On the reducer of a robot's wrist this cover closes the grease space and holds the outer bearing and the seal of the belt-driven input shaft. With the reducer's outer face as zero, the reducer is 79 mm across and has a 48 × 1.5 mm spigot and six M4 screws on a 71 mm circle; the 19 × 5 mm bearing begins at 1.7 mm, a 17 × 3 mm seal lies outside it, and the pulley turns from 10.5 mm upward. The belt pulls sideways with about 60 N, a spring pushes the bearing outward with 55 N, and 1,500 covers are made a year.

Spigot, bearing and seal must run on one axis, so the cover is turned from 6061 bar. The six screw holes follow on the mill.

A recess takes the reducer's spigot with 0.2 mm to spare in depth, so the outer faces meet first. A step at its mouth holds a 1 mm O-ring.

The bearing is pressed in from the reducer's side. Beyond it the bore narrows from 19 to 17 mm, and the spring holds the bearing against that 1 mm shoulder. The seal is pressed into the 17 mm bore from outside, so it can be changed without disturbing the bearing.

The middle is a 62 mm boss that ends at 10.1 mm, which leaves 0.4 mm under the pulley. Round it the rim is only 3 mm thick, so the screw heads sit low, 1 mm clear of the boss.

CAD program (CadQuery, mm):

```python
"""Wrist input cover. The reducer's outer face lies at z = 8, and the pulley is on the +z side."""

import cadquery as cq

CLEAR = {3: 3.4, 4: 4.5, 5: 5.5, 6: 6.6, 8: 9, 10: 11}
LEAD = 0.5  # chamfer of the boss's outer edge; the bearing seat's lead-in is 0.3
BEARING_GRIP = 0.012


def ring_step(d, cord, z, way):
    """Profile of a pilot bore's mouth with the step for an O-ring: squeezed 20%, filled 75%."""
    return [(d / 2 + 1.3 * cord, z), (d / 2 + 1.3 * cord, z - way * 0.8 * cord), (d / 2 + 0.3, z - way * 0.8 * cord), (d / 2, z - way * (0.8 * cord + 0.3))]


# Motor 100L
SHOULDER = 18.5

# Reducer 5
UNIT_D = 79
FLANGE = 8
SPIGOT, SPIGOT_HIGH = 48, 1.5
PCD, SCREW, SCREWS = 71, 4, 6

# Bearing 6800
OUTER_D, OUTER_WIDE = 19, 5

# Wrist shaft seal
SEAL_D = 17

# Stage 5
RIM = 3
COLLAR = 1.7

z, lip = FLANGE + COLLAR, SEAL_D / 2
floor = FLANGE + SPIGOT_HIGH + 0.2
rim, top = FLANGE + RIM, SHOULDER - 0.4
boss, r = PCD / 2 - SCREW - 0.5, (OUTER_D - BEARING_GRIP) / 2

profile = [
    (UNIT_D / 2, FLANGE),
    (UNIT_D / 2, rim),
    (boss, rim),
    (boss, top - LEAD),
    (boss - LEAD, top),
    (lip + 0.3, top),
    (lip, top - 0.3),
    (lip, z + OUTER_WIDE),
    (r, z + OUTER_WIDE),
    (r, floor + 0.3),
    (r + 0.3, floor),
    (SPIGOT / 2, floor),
    *ring_step(SPIGOT, 1, FLANGE, -1)[::-1],
]
cover = cq.Workplane("XZ").polyline(profile).close().revolve(360, (0, 0), (0, 1))

# reducer screws
screws = (
    cq.Workplane("XY", origin=(0, 0, FLANGE))
    .polarArray(PCD / 2, 0, 360, SCREWS)
    .circle(CLEAR[SCREW] / 2)
    .extrude(RIM)
)

result = cover.cut(screws)
```
